At each end of its travel a gantry's carriage meets a rubber-like buffer. This part, under the carriage's base plate, is what hits it.

- Datum: underside of the base plate, and the buffer's centre line.
- Buffer: 100 mm in diameter, centre 80 mm below the base plate.
- A 10 mm rib behind the part, on the centre line, passes the force into the base plate over the part's full height.
- Worst case: 2.65 t at 1.28 m/s, stopped in about 70 mm, with a peak of about 62 kN.
- Switch strips on the girder pass by. One runs directly below, its top 130 mm under the base plate. The other stands 66 mm to one side of the centre line and reaches up to 90 mm under it.
- Neither strip may be touched.
- 24 a year.

The part should cover the buffer's face as far as the two switch strips allow. A plain plate does it, laser-cut from S355 and welded to the base plate and the rib.

It is 120 mm wide, which covers the buffer with 10 mm over on each side and passes the side strip with 6 mm to spare. It hangs down 125 mm, 5 mm above the lower strip. The buffer's lowest 5 mm stay uncovered, which matters little on a 100 mm face.

The thickness follows from the peak force. Half of it, 31 kN, acts on each side of the rib, about 16 mm from the rib's face. On a section 125 mm high and 15 mm thick that gives 31,000 × 16 × 6 / (125 × 15²) = 106 MPa. The plate stays straight even after a full-speed hit.

The model, in OpenSCAD:

```openscad
// Striker, drawn flat: x counts from the buffer's centre line, y from the hall's floor; the base plate's underside is at y = BASE_Z.

$fn = 96;

TRACK_H = 40;
MOUNT_H = 135;
GIRDER_H = 720;
GIRDER_Z = 3530;
GIRDER_TOP = GIRDER_Z + GIRDER_H;
BASE_Z = GIRDER_TOP + TRACK_H + MOUNT_H;
STRIKER_W = 120;
STRIKER_H = 125;
STRIKER_T = 15;

translate([-STRIKER_W / 2, BASE_Z - STRIKER_H, 0])
    cube([STRIKER_W, STRIKER_H, STRIKER_T]);
```
